Two side plates of a paper feeder need a tie at their top front corner, and the same tie carries the clear ribs that guide the sheet. From the inner face of the left plate, the plates fill -10 to 0 and 536 to 546 mm, with 15.9 mm bores and set screws. Six ribs, 10 mm thick with 15.98 mm bores, are centred at 86, 173, 237, 347, 405 and 477 mm. The ribs must be able to shift sideways during trials. Hands reach in here to clear paper, so allow 100 N at mid-span. A chain passes the right end from 610 mm on. The machine is built once.

The ribs have to slide anywhere along the tie, so it is a plain round rod without steps. Ground C45 shafting of 15.875 mm enters all the bores as bought.

With 100 N at the middle of a 546 mm span, the moment is 13.7 N m and the stress 35 MPa. The rod bends 0.5 mm even if its ends are taken as free, so the ribs stay in line.

It runs from -46 to 563 mm, 609 mm long. Both ends stand out of the plates, and the right one stays 47 mm short of the chain. Each end has a 0.8 mm chamfer, so that six ribs can be threaded on without scraping their bores.

The model, in build123d:

```python
"""Top rod, drawn along Z from its left end, which lies 46 mm to the left of the left plate's inner face.

The ends in RODS are measured across the machine, from a zero 273 mm to the right of that face.
"""

from build123d import *

SHAFT, ROD, WIRE, PLATE, KEY = 12.7, 15.875, 8, 10, 3.175
FLAT, FLAT_L = 0.8, 6  # a flat under a set screw takes its torque and fixes its place on the shaft
LEAD_IN = 0.4
R8_FLANGE = 1.6
R8_LAND = 0.4
R8_PROUD = R8_FLANGE + R8_LAND
END_PLAY = 0.2
ROLLER_L = 55
HUB_L = 10
HUB_SET = ROLLER_L + HUB_L / 2
MIDDLE = -12  # of the paper path
HEAD_X, GUIDE_X = 283, 158  # inner faces: of the head plates from 0, of the guide plates from MIDDLE
HEAD_OUT = HEAD_X + PLATE
FEED_ROLLER_X = -20
CENTRE_GAP = 6
ENTRY_ROLLER, EXIT_ROLLER, OUTER_ROLLER = GUIDE_X + PLATE + 1, GUIDE_X - R8_PROUD, GUIDE_X + PLATE + R8_PROUD  # free ends of the cores, from MIDDLE
RODS = {
    "front_rod": (ROD, -494, 443), "rear_stub_left": (ROD, -421, -268), "rear_stub_right": (ROD, 237, 460),
    "low_stub_left": (ROD, -310, -155), "low_stub_right": (ROD, 126, HEAD_OUT), "pivot_rod": (ROD, -HEAD_OUT, HEAD_OUT),
    "coupling_bar": (ROD, -254, 229), "sensor_rod": (ROD, -455, 16), "top_rod": (ROD, -319, 290),
    "rib_rod": (SHAFT, -350, 275), "pinch_rod": (SHAFT, -299, 320), "back_rod": (SHAFT, -285, 275),
    "back_stub": (SHAFT, 0, 64), "crossbar": (WIRE, MIDDLE - 169, MIDDLE + 169),
    "feed_shaft": (SHAFT, -387, 364), "transfer_shaft": (SHAFT, -310, 275), "entry_shaft": (SHAFT, -295, 333),
    "exit_shaft": (SHAFT, -306, 157), "rear_entry_shaft": (SHAFT, MIDDLE - 236, MIDDLE + 236), "rear_exit_shaft": (SHAFT, MIDDLE - 167, MIDDLE + 167),
}
PULLEY_W = 22
PULLEY_X = 296
TOOTH_W = 2.8
SPROCKET_L = 12.7
ENTRY_CHAIN_X = PULLEY_X + PULLEY_W + SPROCKET_L - TOOTH_W / 2
FEED_CHAIN_X, TRANSFER_CHAIN_X = ENTRY_CHAIN_X + SPROCKET_L, -305
SHORT_KEY = (KEY, KEY, 10)
KEYS = {  # middles of the keyseats
    "feed_shaft": (TRANSFER_CHAIN_X + 6, FEED_CHAIN_X - 13), "transfer_shaft": (TRANSFER_CHAIN_X + 6,),
    "entry_shaft": (-HEAD_X + 12, ENTRY_CHAIN_X - 13),
}
STOP_X = GUIDE_X - PLATE - END_PLAY  # inner faces of the swing stops, from MIDDLE
CATCH_GAP = 0.5
CATCH_X = MIDDLE + GUIDE_X + PLATE + CATCH_GAP
FLATS = {  # middles of the flats
    "feed_shaft": [FEED_ROLLER_X + HUB_SET], "transfer_shaft": [FEED_ROLLER_X + HUB_SET],
    "entry_shaft": [MIDDLE + side * (ENTRY_ROLLER + HUB_SET) for side in (-1, 1)],
    "rear_entry_shaft": [MIDDLE + side * (x + HUB_SET) for side in (-1, 1) for x in (CENTRE_GAP / 2, OUTER_ROLLER)],
    "rear_exit_shaft": [MIDDLE + side * (EXIT_ROLLER - HUB_SET) for side in (-1, 1)],
    "pivot_rod": [x + PLATE / 2 for x in (-HEAD_OUT, MIDDLE - STOP_X - PLATE, MIDDLE + STOP_X, CATCH_X, HEAD_X)],
}
ON_BASE = (Align.CENTER, Align.CENTER, Align.MIN)


def keyseat(d, z, key):
    """The outline of a keyseat on the +X side of a shaft, at its floor."""
    width, height, length = key
    with BuildSketch(Plane.YZ.offset((d - height) / 2), mode=Mode.PRIVATE) as seat:
        with Locations((0, z)):
            SlotOverall(length, width, rotation=90)
    return seat.sketch


name = "top_rod"

d, left, right = RODS[name]
with BuildPart() as part:
    Cylinder(d / 2, right - left, align=ON_BASE)
    chamfer(part.edges().filter_by(GeomType.CIRCLE), 2 * LEAD_IN)
    for x in KEYS.get(name, ()):
        extrude(keyseat(d, x - left, SHORT_KEY), KEY, mode=Mode.SUBTRACT)
    for x in FLATS.get(name, ()):
        with Locations((d / 2, 0, x - left)):
            Box(2 * FLAT, d, FLAT_L, mode=Mode.SUBTRACT)

result = part.part
```
